- Connection point of a cutting table: its cables from the control cabinet end here, at the start of a cable tray.
- Datum: the tray's end, its centreline and its underside.
- The tray is a channel 140 mm wide outside, 32 mm high and 2 mm thick. Each wall has 4.5 mm holes at 25 and 60 mm from the end, 20 mm up.
- A drag chain starts 100 mm along the tray; its upper run passes 200 mm above.
- Five GX20 panel sockets, each in a 20.2 mm hole, with nuts 23 mm across flats.
- A 12 mm torch lead and a 5 mm earth wire also pass. Their ends are fitted already and are too big for a grommet.
- Cables may be tugged by hand.
- Metal dust falls from above.
- 120 a year.

The hood is a lid with a front, so one blank of 2 mm DC01 gives roof, face and both sides, folded down on the brake. The corners stay open by a narrow gap and need no weld.

It is 144 mm wide and straddles the tray. The sides run 76 mm along it, past both screws and short of the chain. At 92 mm high it is well under the chain's upper run.

Four sockets stand in a row at 32 mm pitch, 54 mm up. Their nuts are 26.6 mm over the corners, so 5 mm remains between them. The fifth sits below, at one end.

The torch lead has a 25 mm hole with a 14 mm slot down to the lower edge, the earth wire a 12 mm hole with a 6 mm slot. Both slip in sideways with their ends on, and slit grommets close round them.

The model, in OpenSCAD:

```openscad
// Socket hood.

$fn = 96;

TRAY_W = 140;
TRAY_T = 2;
HOOD_L = 76;
HOOD_H = 92;
HOOD_SCREWS = [25, 60];
HOOD_SCREW_Z = 20;
SOCKETS = [[48, 54], [16, 54], [-16, 54], [-48, 54], [48, 22]];  // across and up on the hood: signals, X, Y2 and Y1 motors, stop circuit
LEAD_HOLE = [-40, 22];
EARTH_HOLE = [-10, 22];
LEAD_SLOT = 14;  // holes are open to an edge and their grommets slit, so that leads go in with their ends on
WIRE_SLOT = 6;
CLEAR = 4.5;  // M4

y = TRAY_W / 2 + TRAY_T;
t = TRAY_T;
eps = 0.01;

// Points along an arc, from angle a to angle b.
function arc(centre, r, a, b, steps = $fn / 4) =
    [for (i = [0:steps])
        let (angle = a + (b - a) * i / steps)
        centre + r * [cos(angle), sin(angle)]];

// The top and both sides, bent from one sheet.
module cover() {
    bend = [y - 2 * t, HOOD_H - 2 * t];
    bend2 = [-bend[0], bend[1]];
    rotate([90, 0, 90])
        linear_extrude(HOOD_L)
            polygon(concat(
                [[y, 6]],
                arc(bend, 2 * t, 0, 90),
                arc(bend2, 2 * t, 90, 180),
                [[-y, 6], [-y + t, 6]],
                arc(bend2, t, 180, 90),
                arc(bend, t, 90, 0),
                [[y - t, 6]]
            ));
}

// The face, bent over into the top.
module front() {
    bend = [0, HOOD_H - 2 * t];
    lap = 1;  // runs into the top sheet
    rotate([90, 0, 0])
        linear_extrude(2 * (y - 2 * t), center = true)
            polygon(concat(
                [[-t, 0], [-2 * t, 0]],
                arc(bend, 2 * t, 180, 90),
                [[lap, HOOD_H], [lap, HOOD_H - t]],
                arc(bend, t, 90, 180)
            ));
}

// A hole through the face that is open to its lower edge.
module keyhole(spot, d, width) {
    translate([-2 * t - eps, -spot[0], spot[1]])
        rotate([0, 90, 0])
            linear_extrude(t + 2 * eps) {
                circle(d = d);
                translate([0, -width / 2])
                    square([spot[1] + eps, width]);
            }
}

// straddles the start of the tray; its face looks along -x
difference() {
    union() {
        cover();
        front();
    }

    for (x = HOOD_SCREWS)
        translate([x, 0, HOOD_SCREW_Z])
            rotate([90, 0, 0])
                cylinder(d = CLEAR, h = 2 * y + 2 * eps, center = true);

    for (s = SOCKETS)
        translate([-2 * t - eps, -s[0], s[1]])
            rotate([0, 90, 0])
                cylinder(d = 20.2, h = t + 2 * eps);  // GX20

    keyhole(LEAD_HOLE, 25, LEAD_SLOT);
    keyhole(EARTH_HOLE, 12, WIRE_SLOT);
}
```
